Two folding blades of a drone's propeller turn on upright pivots 42 mm apart, and this part ties the pivots' upper ends together over the blade roots. At 5,400 rpm each 15 g blade, with its centre of mass about 130 mm from the shaft, pulls outward with 625 N, and roughly half of that reaches the upper end. Each pivot is a 6 mm sleeve clamped from above by an M4 button screw, which on some propellers is hidden under a round cap 10.9 mm across; the part spins, so it must be light and even, and 800 are needed a year.

The two pulls are equal and opposite, so the simplest answer is a straight tie: about 310 N goes from one pivot to the other and never reaches the shaft. I mill it from 7075, 4 mm thick.

The ends are 16 mm wide. Each has a 4.1 mm bore, too small for the 6 mm sleeve, so the screw clamps the bridge on the sleeve's end. A counterbore 11 mm wide and 2 deep sinks all but 0.2 mm of the screw's 2.2 mm head and gives the cap its seat; 2 mm of metal stay under the head.

Between the ends I take out what doesn't work. The waist narrows to 8.7 mm, and a triangular slot on each side leaves two strips about 2.5 mm wide. Together they have some 20 mm², so the pull makes about 16 MPa. A shallow dish, 9 mm across, marks the middle. Everything is mirrored about the shaft, so the bridge adds almost nothing to the propeller's unbalance.

CAD program (CadQuery, mm):

```python
"""Prop bridge."""

import cadquery as cq

PAD_R = 8
PIVOT_R = 21
PIVOT_BORE = 4.1
BRIDGE_T, BRIDGE_WAIST, BRIDGE_EYE, BRIDGE_SLOT = 4, 4, (6.5, 9, 1), (4.5, 14.2, 3.8, 1.3)  # the slot is a triangle: point, base, half width, corners
CAP_D = 11
CAP_SEAT = 2


def both_sides(half):
    return [*half, *((-x, y) for x, y in reversed(half))]


SIDES = (-1, 1)
PIVOTS = [(s * PIVOT_R, 0) for s in SIDES]

end, (eye, dish, deep) = PIVOT_R + PAD_R, BRIDGE_EYE
p = (
    cq.Workplane("XY")
    .polyline(both_sides([(3, -eye), (7, -BRIDGE_WAIST), (PIVOT_R - 2, -PAD_R), (end, -PAD_R),
                          (end, PAD_R), (PIVOT_R - 2, PAD_R), (7, BRIDGE_WAIST), (3, eye)]))
    .close()
    .extrude(BRIDGE_T)
)
# corner radii, by distance from the middle
for corner_x, radius in [(3, 4), (7, 3.5), (PIVOT_R - 2, 6), (end, PAD_R - 0.5)]:
    p = p.edges("|Z").filter(lambda e: abs(abs(e.Center().x) - corner_x) < 0.01).fillet(radius)

p = p.faces(">Z").workplane(origin=(0, 0, BRIDGE_T)).circle(dish / 2).cutBlind(-deep)
p = (
    p.faces(">Z").workplane(origin=(0, 0, BRIDGE_T))
    .pushPoints(PIVOTS)
    .cboreHole(PIVOT_BORE, CAP_D, CAP_SEAT)
)

a, b, w, r = BRIDGE_SLOT
slot = (
    cq.Workplane("XY")
    .polyline([(a, 0), (b, -w), (b, w)])
    .close()
    .extrude(BRIDGE_T)
    .edges("|Z")
    .fillet(r)
)

result = p.cut(slot).cut(slot.mirror("YZ"))
```
